Background: a lifting platform carries a water cannon. On each side a lift arm and a levelling link are pinned to it between two upright plates. The inner plate exists and holds the pins' keepers. Design the outer plate.

Coordinates from the arm pin's axis, x forward, z up:

- arm pin (0, 0) and link pin (60, −160), both 40 mm in diameter;
- a 76.1 mm water pipe, fixed elsewhere, passes through at (105, 32);
- platform deck's underside at z 90;
- an 80 × 80 mm cross tie between the two plates, centred at (215, 32), ends on this part;
- the gap between the plates is 110 mm, and the hull wall stands 20 mm outside this part's inner face when the platform is down.

The cannon's thrust loads the link pin with 23 kN along the link, either way, and the arm pin with about as much in the opposite direction. Outdoors, wet; 40 a year.

The plate must hold two pins against a couple and pass it to the tie. It is laser-cut from 10 mm S355, which leaves 10 of the 20 mm to the hull wall. Even if this plate took the whole 23 kN, that is 58 MPa on 40 × 10 mm in the pin holes, which S355 bears easily.

The outline is widest at the top, 370 mm along the deck, and tapers to a rounded foot around the link pin. That is how the bending moment falls. At the front it reaches behind the whole end of the tie, which can then be welded all round. The tie keeps the couple out of the thin deck.

Both pin holes are plain, 40.4 mm, because the keepers sit on the inner plate. The water pipe gets an 80.1 mm hole, 2 mm clear all round, so that this plate doesn't strain a pipe that is already fixed elsewhere.

The model, in CadQuery:

```python
"""Outer platform cheek, in the machine's coordinates: the arm pin's axis, the brief's origin, is at x -130, z 725."""

import cadquery as cq

PLATFORM_PIVOT = (-130, 725)
LINK_OFFSET = (60, -160)  # the levelling links make a parallelogram with the arms
LINK_END = (PLATFORM_PIVOT[0] + LINK_OFFSET[0], PLATFORM_PIVOT[1] + LINK_OFFSET[1])
LUG, BIG_PIN, PIN_PLAY = 10, 40, 0.4
PLATFORM_Z = 820
PLATFORM_T = 5
CHEEK_TOP = PLATFORM_Z - PLATFORM_T
OUTER_CHEEK = [(-230, CHEEK_TOP), (-190, 668, 30), (-125, 510, 45), (-15, 510, 45), (140, 690, 20), (140, CHEEK_TOP)]
LINE_D = 76.1
LINE_OFFSET = (105, 32)
LINE_END = (PLATFORM_PIVOT[0] + LINE_OFFSET[0], PLATFORM_PIVOT[1] + LINE_OFFSET[1])


def outline(corners, thickness):
    """A plate from corner to corner, centred on y 0; a third number rounds that corner."""
    plate = cq.Workplane("XZ").polyline([c[:2] for c in corners]).close().extrude(thickness / 2, both=True)
    for x, z, radius in [c for c in corners if len(c) == 3]:
        plate = plate.edges("|Y").edges(cq.selectors.NearestToPointSelector((x, 0, z))).fillet(radius)
    return plate


result = (
    outline(OUTER_CHEEK, LUG)
    .faces("<Y")
    .workplane(origin=(0, 0, 0))
    .pushPoints([PLATFORM_PIVOT, LINK_END])
    .hole(BIG_PIN + PIN_PLAY)
    .pushPoints([LINE_END])
    .hole(LINE_D + 4)
)
```
